- Joins one leg of a workshop washer's stand to the steel tank above it. The leg must come off with common hand tools; the bracket stays on the tank.
- Datum: the corner where the leg's two inner faces meet, square to each other, at the level of the tank's base.
- Each face of the leg takes two M6 screws, 18.8 and 60.8 mm from the corner and 18 mm below the base. Their nuts and 11.8 mm washers sit on the bracket's side.
- The tank's base is flat, but its rounded edge cuts the corner off: on the diagonal, flat metal starts 5.6 mm in from both faces.
- Load: up to 550 N upward from the leg, when the stand rocks on two legs.
- Splashes of degreaser, indoors.
- Four per washer, 80,000 a year.

Two upright flanges for the leg and one flat plate for the tank can all be folded from a single blank. At 80,000 a year that suits a progressive die, in 1.5 mm DC01, which also spot-welds well to the tank's base.

The flanges and the plate start 8 mm from the corner. That keeps the plate on flat metal, which begins at 5.6 mm, and the two bends never meet, so the blank needs no closed corner.

Each flange runs to 73 mm and is 30 mm deep. The screw holes are 6.6 mm, and 8.7 mm of metal is left below them. The washers sit on flat sheet, well clear of the bend.

Four screws share 550 N, or 138 N each. On 6 x 1.5 mm of hole wall that is 15 MPa, so the sheet is loaded lightly. The plate's inner corner is cut off at a slant.

The model, in OpenSCAD:

```openscad
// Leg bracket.

$fn = 96;

LEG_T = 1.2;
LEG_LINES = [20, 62];
M6_HOLE = 6.6;
TOP_SCREW_DROP = 18;
BRACKET_W = 73;
BRACKET_H = 30;
BRACKET_T = 1.5;
BRACKET_GAP = 8;
BRACKET_CUT = 40;
TIP_R = 3;

t = BRACKET_T;
eps = 0.01;

function arc(c, r, from, to, n = 24) =
    [for (i = [0:n]) let (a = from + (to - from) * i / n) c + r * [cos(a), sin(a)]];

// The section of the bent sheet; the inside radius is t.
module bent() {
    c = [2 * t, -2 * t];
    end = BRACKET_GAP + eps; // laps into the plate
    polygon(concat(
        [[0, -BRACKET_H]],
        arc(c, 2 * t, 180, 90),
        [[end, 0], [end, -t]],
        arc(c, t, 90, 180),
        [[t, -BRACKET_H]]
    ));
}

// The flange seen from the front, with its round tips and screw holes.
module flange_outline() {
    difference() {
        hull() {
            for (x = [BRACKET_GAP + TIP_R, BRACKET_W - TIP_R])
                translate([x, TIP_R - BRACKET_H]) circle(TIP_R);
            translate([BRACKET_GAP, -TIP_R])
                square([BRACKET_W - BRACKET_GAP, TIP_R + eps]);
        }
        for (x = LEG_LINES)
            translate([x - LEG_T, -TOP_SCREW_DROP]) circle(d = M6_HOLE);
    }
}

module flange() {
    intersection() {
        translate([BRACKET_GAP - eps, 0, 0])
            rotate([90, 0, 90])
                linear_extrude(BRACKET_W - BRACKET_GAP + 2 * eps) bent();
        translate([0, BRACKET_GAP + 1, 0])
            rotate([90, 0, 0])
                linear_extrude(BRACKET_GAP + 2) flange_outline();
    }
}

union() {
    flange();
    rotate([0, 0, 90]) mirror([0, 1, 0]) flange();
    // the plate that is welded to the tank
    translate([0, 0, -t])
        linear_extrude(t)
            polygon([
                [BRACKET_GAP, BRACKET_GAP],
                [BRACKET_W, BRACKET_GAP],
                [BRACKET_W, BRACKET_CUT],
                [BRACKET_CUT, BRACKET_W],
                [BRACKET_GAP, BRACKET_W]
            ]);
}
```
